- Makes a sleeve turn with the vise screw inside it until the sleeve meets a stop, then slips.
- The screw's crests are 22.2 mm in diameter, with grooves 4.2 mm wide at 6.35 mm pitch. They also slide lengthwise under the spring, which must not catch.
- Seat in the sleeve: a flat 14 mm from the screw's axis, 15 mm wide and 36.25 mm long, with 5 mm corner radii. One M3 screw, 13 mm from the seat's middle, has its head toward the vise screw.
- The sleeve needs 30 N mm to turn. Aim for three times that at a friction of 0.12; the sleeve's bore, pressed on the far side, adds an equal drag.
- Greased; 3,000 a year.

Three times 30 N mm at a friction of 0.12, shared by spring and bore, needs 90 / (2 × 0.12 × 11.1) = 34 N on the crests.

A leaf gives this in the 2.9 mm between seat and crests. It is 0.6 mm spring steel strip, 14.5 mm wide and 35 mm long, cut by laser and formed. From the end of its foot to the crown is 20.5 mm. 35 N there bends it 1.9 mm and stresses it to about 825 MPa, which hard strip stands. It is formed that much further than it sits.

The crown has a 30 mm radius, so it dips less than 0.1 mm into a 4.2 mm groove and slides over the thread both ways. The tip turns away from the screw for the same reason.

The 9 mm foot has a 3.4 mm hole for the screw. The corners are rounded 5 mm to fit the seat.

CAD program (build123d, mm):

```python
"""Drag spring, drawn as it sits on the screw, not as formed. A leaf that is screwed into the sleeve by its foot; its crown rubs on the crests."""

from math import cos, radians, tan
from build123d import *

M3_CLEAR = 3.4
SCREW_D = 22.225
LEAF_SEAT_X = 14
LEAF_SEAT_R = 5
LEAF_T = 0.6
LEAF_W = 14.5
LEAF_L = 35
LEAF_FOOT = 9
LEAF_HOLE_AT = 4.5
LEAF_SLOPE = 7
LEAF_R = 3
LEAF_CROWN_R = 30
LEAF_SCREW_Z = LEAF_L / 2 - LEAF_HOLE_AT


def corners(sketch, *points):
    return [sketch.vertices().sort_by_distance(p)[0] for p in points]


def leaf_line():
    """The corners of the drag spring's middle line as (x, z): end of the foot, root, crown and tip."""
    foot, slope = LEAF_SEAT_X - LEAF_T / 2, radians(LEAF_SLOPE)
    crown = SCREW_D / 2 + LEAF_T / 2 - (LEAF_CROWN_R + LEAF_T / 2) * (1 / cos(slope) - 1)
    crown_z = LEAF_L / 2 - LEAF_FOOT - (foot - crown) / tan(slope)
    return (foot, LEAF_L / 2), (foot, LEAF_L / 2 - LEAF_FOOT), (crown, crown_z), (crown + (crown_z + LEAF_L / 2) * tan(slope), -LEAF_L / 2)


_, root, crown, _ = line = leaf_line()
with BuildPart() as leaf:
    with BuildSketch(Plane.XZ):
        with BuildLine() as middle:
            Polyline(*line)
            for corner, r in ((root, LEAF_R), (crown, LEAF_CROWN_R)):
                fillet(corners(middle, corner), r + LEAF_T / 2)
            offset(amount=LEAF_T / 2, kind=Kind.INTERSECTION)
        make_face()
    extrude(amount=LEAF_W / 2, both=True)
    with BuildSketch(Plane.YZ):
        RectangleRounded(LEAF_W, LEAF_L, LEAF_SEAT_R)
        with Locations((0, LEAF_SCREW_Z)):
            Circle(M3_CLEAR / 2, mode=Mode.SUBTRACT)
    extrude(amount=LEAF_SEAT_X, mode=Mode.INTERSECT)

result = leaf.part
```
